Behind each wheel of a delivery robot a floating brake caliper needs a mount, which must also stop the wheel's fixed axle from turning. Take the axle's centre as datum, x horizontal and y up. The mount lies on the knuckle's face, which has M6 threads at (±18, −14) mm. The axle has a 26 mm collar with a flat 10 mm above centre, and its shoulder clamps the mount. M6 screws from inboard hold the slide pins at (−66, 40) and (−58, −42) and a hose union at (−62, 84). Rotating screw heads pass 8.2 mm outboard of the knuckle's face, beyond 32 mm radius, and the wheel's hub turns inside them at 11 mm. The caliper's body reaches through the mount's plane from x = −92 to −50 and from y = −31 to 16. Braking gives 40 N m, and the motor's reaction up to 50 N m. It gets wet and gritty. Of 40 a year, half are for the mirrored side.

Everything lies in one plane, so I cut a flat plate from 6 mm S355. That gives M6 screws one diameter of thread and leaves 2.2 mm to the rotating heads. The knuckle's screws need button heads: 3.3 mm high and within 28 mm radius, these stay inside the rotating ones and 1.7 mm short of the hub, where a 6 mm cap head would rub. All holes go straight through and the knuckle's pair is symmetrical, so the plate is simply turned over for the other side.

A D-shaped hole, 0.1 mm clear all round, holds the axle. The flat is 16.6 mm wide, so 50 N m bears on its edge with about 50 / 0.0083 = 6 kN. That is the hardest-worked spot, and the reason for S355; friction under the clamped shoulder relieves it. The two knuckle screws, 36 mm apart, take the brake's 40 N m as well. When motor and brake slow the wheel together, that is 90 / 0.036 = 2.5 kN at each, and half the pads' pull of 40 / 0.06 = 0.7 kN brings it to 2.8 kN, still under half of what the flat takes.

Arms reach out to the pins and the union, with corners rounded to 5 mm. The gap between the pins' arms lets the caliper's body through, with 4 mm to spare beside it and 2 mm below. Zinc plating keeps off rust.

The part in CadQuery (millimetres):

```python
"""Caliper bracket. Carries the caliper and the hose union, and holds the axle by its flat. Turned over for the other side."""

import math

import cadquery as cq

CLEAR = {3: 3.4, 4: 4.5, 5: 5.5, 6: 6.6, 8: 9}  # clearance holes
BRACKET_T = 6
BRACKET_SCREWS = [(-18, -14), (18, -14)]
CALIPER_LUGS = [(-66, 40), (-58, -42)]
UNION_AT = (-62, 84)
AXLE_COLLAR_D = 26
AXLE_FLAT = 10

outline = [(27, -26), (27, 10), (10, 26), (-10, 26), (-30, 52), (-54, 94), (-72, 94), (-72, 76), (-58, 56), (-76, 50), (-76, 30), (-46, 30), (-46, -33), (-68, -33), (-68, -52), (-46, -52), (-22, -26)]

collar_r = AXLE_COLLAR_D / 2 + 0.1
flat_y = AXLE_FLAT + 0.1
flat_x = math.sqrt(collar_r**2 - flat_y**2)

bracket = (
    cq.Workplane("XY")
    .workplane(offset=-BRACKET_T / 2)
    .polyline(outline)
    .close()
    .extrude(BRACKET_T)
    .edges("|Z")
    .fillet(5)
    .faces(">Z")
    .workplane(origin=(0, 0, 0))
    .moveTo(-flat_x, flat_y)
    .threePointArc((0, -collar_r), (flat_x, flat_y))
    .close()
    .cutBlind(-BRACKET_T)
    .pushPoints(BRACKET_SCREWS)
    .hole(CLEAR[6])
    .pushPoints([*CALIPER_LUGS, UNION_AT])
    .hole(6)
)

result = bracket
```
